The floor of a walking robot's body carries two hip servos, shaft down, whose axes lie 24 mm left and right of its centre, and each loads it with up to 0.07 N m of sideways tilt. Each servo needs a 12.5 × 23.2 mm opening centred 5 mm forward of its axis and has ear screws 9 mm behind and 19 mm in front of it, which come through a 3 mm pad; the horn below has 21 teeth and is held by screws with 4.4 mm heads, 8.2 mm from the axis, which must be reachable from above, one at a time on the side toward the floor's centre, when the leg is turned a quarter either way. Four 3 mm walls with outer faces 78 mm apart have 6.2 mm notches centred 6 and 18 mm either side of the middle, two uprights 10.5 mm left and right have 3 × 6 mm tenons 12 mm in front and behind, and two leads with 7.6 × 2.5 mm plugs rise through the centre; 300 a year, indoors.

One flat plate can do all this if every feature is a through-cut, so it is laser-cut from 3 mm birch plywood. It is 72 mm square inside the walls, with four 6 mm fingers on each edge that bring it to 78 mm.

Each servo opening has a notch toward the middle for the horn screws. A horn can sit half a tooth off, 8.6°, which moves a screw sideways by 8.2 × sin 8.6° = 1.2 mm. The 4.4 mm head then needs 2.2 + 1.2 = 3.4 mm each side, so the notch is 7 mm wide.

The leads share a 14 × 6 mm slot in the centre, with 5.3 mm of wood between it and each notch. Mortises for the uprights have 0.2 mm of play for glue. The ear screws get 1.5 mm pilots, in line with those in the pads.

The model, in CadQuery:

```python
"""Tub floor."""

import cadquery as cq


def row(count, pitch, middle=0.0):
    """Evenly spaced places about a middle."""
    return [middle + (k - (count - 1) / 2) * pitch for k in range(count)]


def both(distance):
    return [-distance, distance]


T = 3  # birch plywood
PLAY = 0.2  # notches and mortises are this much wider than their fingers, for the glue
PILOT = 1.5  # for 2 mm screws
BODY = 78
ROOM = BODY - 2 * T
FINGER = 6
EDGE_FINGERS = row(4, 2 * FINGER)
HIP_X = 24
LEAD_HOLE = (14, 6)  # in the middle of the floor
HORN_NOTCH = 7  # passes a horn screw's head, even with the horn half a tooth off
DECK = (24, 36)
DECK_FINGERS = both(12)
BEARER_X = DECK[0] / 2 - T / 2
SERVO_L = 23
SERVO_END = 6.5
SERVO_MID = SERVO_L / 2 - SERVO_END
SERVO_WINDOW = (12.5, 23.2)  # the SG90's panel cut-out
LUG_HOLES = row(2, 28, SERVO_MID)  # the SG90's hole spacing
ARM_HOLES = row(6, 2, 9.2)
HIP_SCREW_Y = ARM_HOLES[2]


def grid(xs, ys):
    return [(x, y) for x in xs for y in ys]


def square_panel():
    return (
        cq.Workplane("XY")
        .rect(ROOM, ROOM)
        .extrude(T)
        .pushPoints(grid(EDGE_FINGERS, both(BODY / 2 - T / 2)))
        .rect(FINGER, T)
        .extrude(T)
        .pushPoints(grid(both(BODY / 2 - T / 2), EDGE_FINGERS))
        .rect(T, FINGER)
        .extrude(T)
    )


def hip_window():
    """About the hip's axis, +x outward.

    With the leg turned a quarter either way, a driver reaches one horn screw through the notch; so the leg comes off.
    """
    notch = (
        cq.Workplane("XY")
        .center(-HIP_SCREW_Y / 2, 0)
        .slot2D(HIP_SCREW_Y + HORN_NOTCH, HORN_NOTCH)
        .extrude(T)
    )
    return (
        cq.Workplane("XY")
        .center(0, -SERVO_MID)
        .rect(*SERVO_WINDOW)
        .extrude(T)
        .union(notch)
    )


left = hip_window().translate((HIP_X, 0, 0))

floor = (
    square_panel()
    .cut(left)
    .cut(left.mirror("YZ"))
    .pushPoints(grid(both(BEARER_X), DECK_FINGERS))
    .rect(T + PLAY, FINGER + PLAY)
    .cutBlind(T)
    .pushPoints([(0, 0)])
    .slot2D(*LEAD_HOLE)
    .cutBlind(T)
    .pushPoints(grid(both(HIP_X), [-y for y in LUG_HOLES]))
    .circle(PILOT / 2)
    .cutBlind(T)
)

result = floor
```
